- Catches the water when a refrigerator's evaporator is defrosted, up to 0.5 kg each time, and carries the evaporator, about 2 kg.
- Datum: the level floor on which it stands, under the evaporator's centre. The recess there is 520 x 134 mm.
- Evaporator feet: 25 mm up, with four holes for 4.2 mm tapping screws at x = ±217.6 mm, y = ±52 mm.
- Fins: 399 mm long, lower edges 29 mm up. Air is blown through them from front to rear and should not pass beneath.
- Drain hose: bore 10 mm, leaves forward at x = -180 mm, axis 5.6 mm up. The recess is open to the front there. A trough in the floor, 26 mm wide and 10 mm deep, takes the hose; it begins 65 mm in front of the centre.
- Heater: an 8 mm rod that can reach 150 °C, 380 mm long, 38 mm in front of the centre, axis 41 mm up.
- No water may stay behind to freeze, though the cabinet stands level.
- Yearly number: 1,500.

Sloping floor, posts, rib and spout in one watertight piece call for a moulding. I chose polycarbonate because the pan lies under the heater. The floor below the rod stays at least 27 mm away from it.

- **Size:** 510 x 128 x 32 mm, with 1 degree of draft.
- **Floor:** about 2 mm thick. It falls 1 degree from both ends toward the spout and 1.5 degrees from rear to front. The far corner is about 11 mm higher than the outlet. The space below is hollow, and a level skirt carries the pan.
- **Spout:** its bore starts level with the floor's lowest point, so no puddle remains. Outside it is 10.4 to 10.8 mm thick and stretches the 10 mm hose.
- **Posts:** four, 9 mm thick with 3.4 mm holes, hold the feet at 25 mm, clear of the water.
- **Rib:** its top is 28 mm up, under the middle of the fins. It leaves 1 mm for air. It stops 10 mm short of the spout's line, so water from the rear half can run round its end. Some air can pass under the last 30 mm of fins there.
- **Sprue:** its stub under the floor widens toward the floor, from 3.8 to 4.4 mm, so that it draws out of the mould half that forms the underside. The other way round, its foot would be 0.6 mm thicker than its root and would lock in the mould.

The model, in CadQuery:

```python
"""Drip pan. It stands level on a skirt. A rib keeps the air from passing under the fins."""

from math import cos, radians, sin, tan
import cadquery as cq

WALL = 2
FIN_T = 0.2
FIN_Z = 4
FOOT_HOLE = (18, 52)
EVAP_L = 399
PAN, PAN_BOSS, PAN_GATE, SPOUT_X, SPOUT_Z, SPOUT_D, SPOUT_L = (510, 128, 32), 25, -20, -180, 5.6, 10, 15
PAN_FALL = (1, 1.5)


def rounded(length, width, radius):
    return cq.Sketch().rect(length, width).vertices().fillet(radius)


def under_pan_floor(z):
    """All below a floor that falls from both ends and from the rear to the spout, where it is z high."""
    along, across = [tan(radians(fall)) for fall in PAN_FALL]
    valley = 200
    x = valley * sin(radians(PAN_FALL[0]))
    section = (
        cq.Workplane("XZ", origin=(SPOUT_X, -PAN[1] / 2, z))
        .moveTo(-PAN[0], PAN[0] * along)
        .lineTo(-x, x * along)
        .threePointArc((0, valley / cos(radians(PAN_FALL[0])) - valley), (x, x * along))
        .lineTo(PAN[0], PAN[0] * along)
        .lineTo(PAN[0], -PAN[2])
        .lineTo(-PAN[0], -PAN[2])
        .close()
    )
    face = cq.Face.makeFromWires(section.val())
    return cq.Solid.extrudeLinear(face, cq.Vector(0, 2 * PAN[1], 2 * PAN[1] * across))


def floor_rim(part, way):
    """The edges between the pan's walls and its floor, which looks up (1) or down (-1)."""
    floor = [edge for face in part.faces().vals() if way * face.normalAt().z > 0.9 for edge in face.Edges()]
    return [edge for edge in floor if sum(edge.isSame(other) for other in floor) == 1]


def pan_room(inset, floor, cove=0):
    part = (
        cq.Workplane("XY", origin=(0, 0, PAN[2]))
        .placeSketch(rounded(PAN[0] - 2 * inset, PAN[1] - 2 * inset, 4 - inset))
        .extrude(-PAN[2], taper=1)
    )
    if floor:
        part = part.cut(under_pan_floor(floor))
    if cove:
        part = part.newObject(floor_rim(part, -1)).fillet(cove)
    return part


floor = WALL + 0.1
hollow = (
    cq.Workplane("XY", origin=(0, 0, -WALL))
    .placeSketch(rounded(PAN[0] - 4.5, PAN[1] - 4.5, 2))
    .extrude(PAN[2], taper=1)
    .intersect(under_pan_floor(floor - WALL))
)
hollow = hollow.newObject(floor_rim(hollow, 1)).fillet(WALL / 2)
hollow = hollow.cut(cq.Solid.makeCone(1.9, 2.3, 3 * WALL, cq.Vector(0, PAN_GATE, 0)))  # stub of the sprue, widens toward the floor

rib_h = PAN_BOSS + FIN_Z - 1
rib_top = 1.8 / 2 - rib_h / tan(radians(89.4))
rib = (
    cq.Workplane("YZ", origin=(SPOUT_X + 10, 0, 0))
    .polyline([(-1.8 / 2, 0), (1.8 / 2, 0), (rib_top, rib_h), (-rib_top, rib_h)])
    .close()
    .extrude(EVAP_L / 2 - SPOUT_X - 15)
)
feet = cq.Workplane("XY", origin=(0, 0, PAN_BOSS)).rarray(
    EVAP_L + FIN_T + 2 * FOOT_HOLE[0], 2 * FOOT_HOLE[1], 2, 2
)
bosses = feet.circle(4.5).extrude(-PAN_BOSS, taper=-0.5, combine=False)
screw_holes = feet.circle(1.7).extrude(-PAN_BOSS, taper=0.5, combine=False)
room = pan_room(WALL, floor, WALL / 2).cut(rib).cut(bosses.cut(screw_holes))

spout_end, inward = cq.Vector(SPOUT_X, -PAN[1] / 2 - SPOUT_L, SPOUT_Z), cq.Vector(0, 1, 0)
result = (
    pan_room(0, 0)
    .cut(hollow)
    .cut(room)
    .union(cq.Solid.makeCone(SPOUT_D / 2 + 0.2, SPOUT_D / 2 + 0.4, SPOUT_L + 1, spout_end, inward))  # stretches the hose
    .cut(cq.Solid.makeCone(3.7, 3.4, SPOUT_L + 4, spout_end, inward))
)
```
